Closes the front of a bench robot's base, 440 mm wide and 112 high, and carries the controls. Measure x from the middle, y rearward from the upright front face, z from the bottom. Behind y 32 it joins the floor (top at z 10, M5 screws from below) and the deck (underside at z 108, M4 screws from above), both at x ±100, y 40.5; an M4 earth screw goes in from above at x 160, y 40.5. The side profiles' ledges reach in to x ±178. A face sloped 35 degrees takes 19 mm buttons at x -55, -11, 33, 77 and 162, and a 22 mm stop with a 38 mm collar at x 120. The upright face takes rockers (28 x 22 openings, x 49 and 126, z 25), whose 20.5 mm high plugs reach y 42, and a DE-9 socket at x -129, z 23. Thin caps screw onto both ends. 300 a year.

All but the cut-outs is constant along 440 mm, and 300 a year pays for a die, so this is a 6063 extrusion with 3 mm walls.

From the upright face back to the deck a slope is 39 mm long (32 / cos 35°), too short for the 38 mm collar with rounded edges. A nose 24 mm forward leaves 43 mm flat.

The back is open between two 6 mm ledges, so buttons and switches can be wired from behind. The lower ledge lies on the floor plate and the upper one carries the deck. Both stop at x ±177, 1 mm short of the side profiles' ledges. A 7.5 mm hole in the upper ledge lets a key reach the earth screw.

The rockers' plugs come down to z 14.75, below the ledge's top at z 16, so the lower ledge is notched behind each. Three open ports in the section take M3 threads for each end cap without cross drilling.

The model, in FreeCAD:

```python
"""Front profile."""

import FreeCAD as App
import Part
from FreeCAD import Vector
from math import cos, radians, sin, tan

FRONT = Vector(0, -1, 0)
UP = Vector(0, 0, 1)
DOWN = Vector(0, 0, -1)
ALONG = Vector(1, 0, 0)
BOTH = (-1, 1)
FINE = {10: 0.75}
PITCH = {3: 0.5, 4: 0.7, 5: 0.8, 6: 1, 8: 1.25, **FINE}
BASE_W = 440
BASE_H = 112
NOSE_BACK = 32
SIDE_W = 25
FLOOR_T, DECK_T, LEDGE_W, LEDGE_T = 10, 4, 17, 6
INNER_X = BASE_W / 2 - SIDE_W
NOSE_LEDGE = [(s * 100, NOSE_BACK + LEDGE_W / 2) for s in BOTH]
NOSE_OUT, NOSE_WALL, COVE_Z, SLOPE, SLOPE_TOP = 24, 3, (44, 63), 35, 17
NOSE_PORTS = [(6, 6), (-18, 74), (26, 106)]
BUTTON_X, STOP_X, BUTTON_DOWN = (-55, -11, 33, 77, 162), 120, 24
BUTTON_D, STOP_D = 19, 22
ROCKER_X, ROCKER_Z, ROCKER_HOLE = (49, 126), 25, (28, 22)
NOTCH_L, NOTCH_H, NOTCH_Z = 26, 10, 12  # in the lower ledge, 9 clear of the rockers' live tabs
PENDANT_X = -129
PENDANT_Z = 23
JACK_PITCH = 25
SOCKET_HOLE = (20, 11.4)
CORNER_R, CORNER_IN = 2.2, 1.5
FRONT_BOND = (160, NOSE_BACK + LEDGE_W / 2)
KEY_HOLE = 7.5


def at_z(points, z):
    return [(x, y, z) for x, y in points]


def block(x, y, z):
    """A box between the given limits."""
    return Part.makeBox(abs(x[1] - x[0]), abs(y[1] - y[0]), abs(z[1] - z[0]), Vector(min(x), min(y), min(z)))


def drill(points, way, d, depth):
    """Holes into a face that looks along way."""
    return [Part.makeCylinder(d / 2, depth, Vector(*p), way * -1) for p in points]


def on_slope(x):
    """A point of the button row, in the front profile."""
    return x, SLOPE_TOP - BUTTON_DOWN * cos(radians(SLOPE)), BASE_H - BUTTON_DOWN * sin(radians(SLOPE))


SLOPE_OUT = Vector(0, -sin(radians(SLOPE)), cos(radians(SLOPE)))


def bond_holes(at):
    """An earth screw's thread in the lower ledge, and a way for its key through the upper one"""
    return (drill([(*at, FLOOR_T)], DOWN, 4, LEDGE_T)
            + drill([(*at, BASE_H - DECK_T)], UP, KEY_HOLE, LEDGE_T))


def rounded(corners):
    """A face from (point, radius) corners; a radius of 0 leaves the corner sharp."""
    edges, ends = [], []
    for i, (p, r) in enumerate(corners):
        if r == 0:
            ends.append((p, None, p))
            continue
        u = (corners[i - 1][0] - p).normalize()
        v = (corners[(i + 1) % len(corners)][0] - p).normalize()
        half = u.getAngle(v) / 2
        middle = p + (u + v).normalize() * (r / sin(half) - r)
        ends.append((p + u * (r / tan(half)), middle, p + v * (r / tan(half))))
    for i, (start, middle, end) in enumerate(ends):
        if middle is not None:
            edges.append(Part.Arc(start, middle, end).toShape())
        edges.append(Part.LineSegment(end, ends[(i + 1) % len(ends)][0]).toShape())
    return Part.Face(Part.Wire(edges))


def nose_outline():
    """The outside of the front profile: upright face, cove, nose and button slope."""
    nose_top = BASE_H - (SLOPE_TOP + NOSE_OUT) * tan(radians(SLOPE))
    corners = [((0, 0), 1), ((NOSE_BACK, 0), 0), ((NOSE_BACK, BASE_H), 0), ((SLOPE_TOP, BASE_H), 8),
               ((-NOSE_OUT, nose_top), 9), ((-NOSE_OUT, COVE_Z[1]), 8), ((0, COVE_Z[0]), 14)]
    return rounded([(Vector(-BASE_W / 2, y, z), r) for (y, z), r in corners])


def nose_bar():
    """The front profile at full length, before the holes."""
    ledges = [(FLOOR_T, FLOOR_T + LEDGE_T), (BASE_H - DECK_T - LEDGE_T, BASE_H - DECK_T)]
    length = (-BASE_W / 2, BASE_W / 2)
    outline = nose_outline()
    bar = outline.extrude(ALONG * BASE_W)
    bar = bar.cut(outline.makeOffset2D(-NOSE_WALL).extrude(ALONG * BASE_W))
    bar = bar.cut(block(length, (NOSE_BACK - NOSE_WALL, NOSE_BACK), (ledges[0][1], ledges[1][0])))
    for z in ledges:
        bar = bar.fuse(block(length, (NOSE_BACK - NOSE_WALL, NOSE_BACK + LEDGE_W), z))
    # Open screw ports for the end caps
    for (y, z), opening in zip(NOSE_PORTS, (45, -10, 225)):
        start = Vector(-BASE_W / 2, y, z)
        bar = bar.fuse(Part.makeCylinder(4.5, BASE_W, start, ALONG))
        bar = bar.cut(Part.makeCylinder((3 - PITCH[3]) / 2, BASE_W, start, ALONG))
        slit = Part.makeBox(BASE_W, 5, 1.3, Vector(0, -0.0, -1.3 / 2))
        slit.Placement = App.Placement(start, App.Rotation(ALONG, opening)) * slit.Placement
        bar = bar.cut(slit)
    return bar.removeSplitter()


def notch(x):
    """A slot through the back wall and the lower ledge."""
    y, l, r = NOSE_BACK - NOSE_WALL, NOTCH_L / 2, NOTCH_H / 2
    a, b = Vector(x - l, y, NOTCH_Z - r), Vector(x + l, y, NOTCH_Z - r)
    c, d = Vector(x + l, y, NOTCH_Z + r), Vector(x - l, y, NOTCH_Z + r)
    wire = Part.Wire([
        Part.LineSegment(a, b).toShape(),
        Part.Arc(b, Vector(x + l + r, y, NOTCH_Z), c).toShape(),
        Part.LineSegment(c, d).toShape(),
        Part.Arc(d, Vector(x - l - r, y, NOTCH_Z), a).toShape(),
    ])
    return Part.Face(wire).extrude(Vector(0, NOSE_WALL + LEDGE_W, 0))


def front_hole(x, z, size):
    """A rectangular hole through the upright face."""
    w, h = size
    return block((x - w / 2, x + w / 2), (0, NOSE_WALL), (z - h / 2, z + h / 2))


part = nose_bar()
cutters = []
for s in BOTH:
    part = part.cut(block((s * (INNER_X - LEDGE_W - 1), s * BASE_W / 2), (NOSE_BACK, NOSE_BACK + LEDGE_W), (0, BASE_H)))
    cutters += drill([(s * BASE_W / 2, y, z) for y, z in NOSE_PORTS], ALONG * s, 3, 8)
cutters += drill(at_z(NOSE_LEDGE, FLOOR_T), DOWN, 5, LEDGE_T)
cutters += drill(at_z(NOSE_LEDGE, BASE_H - DECK_T), UP, 4, LEDGE_T)
cutters += bond_holes(FRONT_BOND)
cutters += [notch(x) for x in ROCKER_X]
cutters += drill([on_slope(x) for x in BUTTON_X], SLOPE_OUT, BUTTON_D + 0.2, NOSE_WALL + 1)
cutters += drill([on_slope(STOP_X)], SLOPE_OUT, STOP_D + 0.3, NOSE_WALL + 1)
for x in ROCKER_X:
    cutters.append(front_hole(x, ROCKER_Z, ROCKER_HOLE))
    # The cutter runs out into the corners, under the rocker's rim
    dx, dz = [size / 2 - CORNER_IN for size in ROCKER_HOLE]
    cutters += drill([(x + i * dx, 0, ROCKER_Z + j * dz) for i in BOTH for j in BOTH], FRONT, 2 * CORNER_R, NOSE_WALL)
socket = front_hole(PENDANT_X, PENDANT_Z, SOCKET_HOLE)
cutters.append(socket.makeFillet(CORNER_R, [e for e in socket.Edges if abs(e.Length - NOSE_WALL) < 1e-6]))
cutters += drill([(PENDANT_X + s * JACK_PITCH / 2, 0, PENDANT_Z) for s in BOTH], FRONT, 3.2, NOSE_WALL)
for cutter in cutters:
    part = part.cut(cutter)

result = part.removeSplitter()
Part.show(result)
```
